- Carries a drone's satellite receiver on top of a thin mast. The receiver holds a compass, so it may face only one way, and this part must not be magnetic.
- Datum: the receiver's underside, z = 0, on the mast's axis.
- Receiver: flat underside 30 mm across, with two pegs, 3 mm thick and 1.5 mm long, at y = +10 and y = -8.
- Mast: a 4 mm carbon rod whose end comes to z = -1. Over its last 3 mm it has a flat facing +x, 1.2 mm from the axis.
- Load: receiver and mast weigh about 35 g, or 1 N at 3 g.
- Rain and sun; 10,000 a year.

The load is only 1 N; the heading is what matters. Die-cast A380 is non-magnetic and forms the disc, the socket and both keys in one shot.

A disc 27 mm across and 1.8 mm thick lies inside the receiver's flat. Its two 3.1 mm holes are unequally spaced like the pegs, so the receiver fits one way only, and it is glued on.

The socket reaches down to z = -13. The rod's seat is drilled to 4.1 mm, since a cast hole would need draft and could not guide the rod evenly. It is 9 mm deep, a little over two rod diameters, with a thin gap for glue. Beyond it a cast D-shaped hole takes the rod's flat with 0.03 mm of play at the seat's floor, where it is narrowest, and opens toward the disc, so its core draws out that way. The socket tapers to 6.4 mm at its mouth and flares into the disc.

The part in FreeCAD (millimetres):

```python
"""Mast head."""

import math
import FreeCAD as App
import Part
from FreeCAD import Vector

PEG_PLAY = 0.1
LEAD_IN = 0.3
MAST_D = 4
MAST_BORE = 4.1
MAST_SOCKET_D = 6.4
MAST_DEPTH = 9
MAST_FLAT = 1.2
MAST_FLAT_PLAY = 0.03
MAST_PEGS, MAST_PEG_D = [(0, 10), (0, -8)], 3  # the receiver's pegs; unequal, so that the compass can only look forward
MAST_HEAD_D, MAST_HEAD_T, MAST_HEAD_H = 27, 1.8, 13


def slope(height, angle):
    return height * math.tan(math.radians(angle))


def rod(diameter, start, end, angle=0):
    """A round rod between two heights; with an angle it narrows from the first to the second, with a negative one it widens."""
    length, base, way = abs(end - start), Vector(0, 0, start), Vector(0, 0, end - start)
    if angle:
        return Part.makeCone(diameter / 2, diameter / 2 - slope(length, angle), length, base, way)
    return Part.makeCylinder(diameter / 2, length, base, way)


def mast_socket(start, end):
    """The tapered socket of a mast fitting, flared where it leaves the plate."""
    way, top = math.copysign(1, end - start), MAST_SOCKET_D / 2
    root = top + slope(abs(end - start), 2)
    run, drop = 1.2, 1.1
    radius = (run**2 + drop**2) / (2 * drop)  # the flare leaves the plate tangentially
    centre = Vector(root + run, 0, start + radius * way)
    outer = Vector(root + run, 0, start)
    inner = Vector(root, 0, start + drop * way)
    middle = centre + ((outer - centre) + (inner - centre)).normalize() * radius
    flare = Part.Arc(outer, middle, inner).toShape()
    sides = Part.makePolygon([
        inner,
        Vector(top, 0, end),
        Vector(0, 0, end),
        Vector(0, 0, start - way),
        Vector(root + run, 0, start - way),
        outer,
    ])
    profile = Part.Face(Part.Wire([flare] + sides.Edges))
    return profile.revolve(Vector(0, 0, 0), Vector(0, 0, 1), 360)


def mast_bore(mouth, floor):
    """The drilled seat of the rod, with a lead-in."""
    return [rod(MAST_BORE, mouth, floor), rod(MAST_BORE + 2 * LEAD_IN, mouth, mouth + math.copysign(LEAD_IN, floor - mouth), 45)]


def mast_key(floor):
    """The cored D-shaped hole that takes the rod's flat, from the floor of the seat out to the fitting's face."""
    radius, flat = MAST_BORE / 2, MAST_FLAT + MAST_FLAT_PLAY
    half = math.sqrt(radius**2 - flat**2)
    sections = []
    for z, grow in [(floor, 0), (0, slope(abs(floor), 5))]:
        x, y = flat + grow, half + grow * half / (radius + flat)
        upper, lower = Vector(x, y, z), Vector(x, -y, z)
        arc = Part.Arc(upper, Vector(-radius - grow, 0, z), lower).toShape()
        sections.append(Part.Wire([arc, Part.LineSegment(lower, upper).toShape()]))
    return Part.makeLoft(sections, True, True)


def mast_head_casting():
    head = rod(MAST_HEAD_D, 0, -MAST_HEAD_T, 3)
    head = head.fuse(mast_socket(-MAST_HEAD_T, -MAST_HEAD_H)).removeSplitter()
    head = head.cut(mast_key(MAST_DEPTH - MAST_HEAD_H))
    for x, y in MAST_PEGS:
        head = head.cut(rod(MAST_PEG_D + PEG_PLAY, 0, -MAST_HEAD_T, -7).translated(Vector(x, y, 0)))
    return head


head = mast_head_casting()
for tool in mast_bore(-MAST_HEAD_H, MAST_DEPTH - MAST_HEAD_H):
    head = head.cut(tool)

result = head.removeSplitter()
Part.show(result)
```
